- Wheel for a painted ornamental donkey cart, with twelve slender spokes, as on a farm cart.
- Datum: the axle line and the wheel's middle plane.
- Axle: fixed 8 mm steel bar; the wheel turns freely on it.
- End stops: a washer 16 across on the inner side and a 2 × 18 pin across the axle on the outer side, at 12.4 each side of the middle plane. End float should be 0.5 to 1 mm.
- Tyre: rubber strip 18 wide and 3 thick, cemented round the outside, for a rolling radius of 66.5.
- Nearest fixed part of the cart: 15.7 inboard of the middle plane.
- Loads: 8 N down; 20 N sideways at the tyre.
- 120 a year. No tool dearer than a drill jig, and little hand work.

A mould is ruled out, and fitting twelve loose spokes takes too much hand work. I have the wheel sintered in one piece from PA12, lying flat, then tumbled. Nylon also runs on steel without a bush.

The bore is drilled to 8.2 afterwards, for 0.2 of clearance. The hub is 24 long, which leaves 0.8 of float, and 20 across, so that its face covers the 18 mm pin. Clearance and float together let the tyre shake by 1.9 mm in all, harmless with 6.7 to the nearest part.

Spokes are blades: 3 thick seen from the side, but 15 deep along the axle at the hub and 10 at the rim. They look slender, yet one alone would take the side pull at 20 × 56.5 / 99 mm³ = 11 MPa. Blends of 0.8 ease their ends. The rim is 127 across and 18 wide, flat for the strip, and slopes inside to a rounded ridge.

CAD program (FreeCAD, mm):

```python
"""Wheel. Hub, blade spokes and rim in one piece; it runs free on the axle."""

import math

import FreeCAD as App
import Part
from FreeCAD import Vector

hub_d, hub_length, hub_chamfer = 20, 24, 1
bore_d, bore_chamfer = 8.2, 0.5  # runs on the axle
rim_d, rim_width, rim_lip, rim_inside_d = 127, 18, 2.5, 108
ridge_round, spoke_blend = 3, 0.8
spokes, spoke_thick, spoke_root, spoke_tip = 12, 3, 15, 10  # root and tip: depth along the axle
lip_r = rim_d / 2 - rim_lip
ridge = rim_width / 2 - (lip_r - rim_inside_d / 2)  # half width of the band between the rim's 45 degree cones
spoke_end_r = rim_inside_d / 2 + spoke_tip / 2 - ridge  # where a spoke's edge runs into the cone
spoke_slope = (spoke_root - spoke_tip) / 2 / (spoke_end_r - hub_d / 2)


def spoke_edge(r):
    """How far a spoke's edge stands from the wheel's middle plane at radius r."""
    return spoke_root / 2 - (r - hub_d / 2) * spoke_slope


def rim_section():
    """Flat under the tyre; inside, two cones rise to a rounded ridge."""
    round_r = rim_inside_d / 2 + ridge_round
    round_z = ridge - ridge_round * math.tan(math.pi / 8)
    half = [(rim_d / 2, rim_width / 2), (lip_r, rim_width / 2)]
    for a in (math.pi / 4, math.pi / 8, 0):  # from the cone round to the band
        half.append((round_r - ridge_round * math.cos(a), round_z + ridge_round * math.sin(a)))
    top = [Vector(r, 0, z) for r, z in half]
    bottom = [Vector(r, 0, -z) for r, z in reversed(half)]
    return Part.Face(Part.Wire([
        Part.makeLine(top[0], top[1]),
        Part.makeLine(top[1], top[2]),
        Part.Arc(*top[2:]).toShape(),
        Part.makeLine(top[4], bottom[0]),
        Part.Arc(*bottom[:3]).toShape(),
        Part.makeLine(bottom[2], bottom[3]),
        Part.makeLine(bottom[3], bottom[4]),
        Part.makeLine(bottom[4], top[0]),
    ]))


def spoke_section(r):
    """A spoke's outline at radius r: flat sides and round edges."""
    side = spoke_thick / 2
    edge = spoke_edge(r)
    flat = edge - side
    a, b = Vector(r, -side, -flat), Vector(r, -side, flat)
    c, d = Vector(r, side, flat), Vector(r, side, -flat)
    return Part.Wire([
        Part.makeLine(a, b),
        Part.Arc(b, Vector(r, 0, edge), c).toShape(),
        Part.makeLine(c, d),
        Part.Arc(d, Vector(r, 0, -edge), a).toShape(),
    ])


def is_spoke_joint(edge):
    """The short edges within a spoke's depth, where it meets the hub or the rim."""
    c = edge.CenterOfMass
    return edge.Length < spoke_root and abs(c.z) < spoke_edge(math.hypot(c.x, c.y))


spoke_start = hub_d / 2 - spoke_thick
spoke = Part.makeLoft([spoke_section(spoke_start), spoke_section(lip_r)], True, True)
all_spokes = [
    spoke.rotated(Vector(0, 0, 0), Vector(0, 0, 1), i * 360 / spokes) for i in range(spokes)
]

hub = Part.makeCylinder(hub_d / 2, hub_length, Vector(0, 0, -hub_length / 2))
hub = hub.makeChamfer(hub_chamfer, [e for e in hub.Edges if e.isClosed()])
hub = hub.cut(Part.makeCylinder(bore_d / 2, 2 * hub_length, Vector(0, 0, -hub_length)))
bore_edges = [
    e for e in hub.Edges if e.isClosed() and math.isclose(e.Curve.Radius, bore_d / 2, abs_tol=1e-4)
]
hub = hub.makeChamfer(bore_chamfer, bore_edges)

rim = rim_section().revolve(Vector(0, 0, 0), Vector(0, 0, 1), 360)

part = hub.fuse([rim, *all_spokes])
part = part.makeFillet(spoke_blend, [e for e in part.Edges if is_spoke_joint(e)])

result = part
Part.show(result)
```
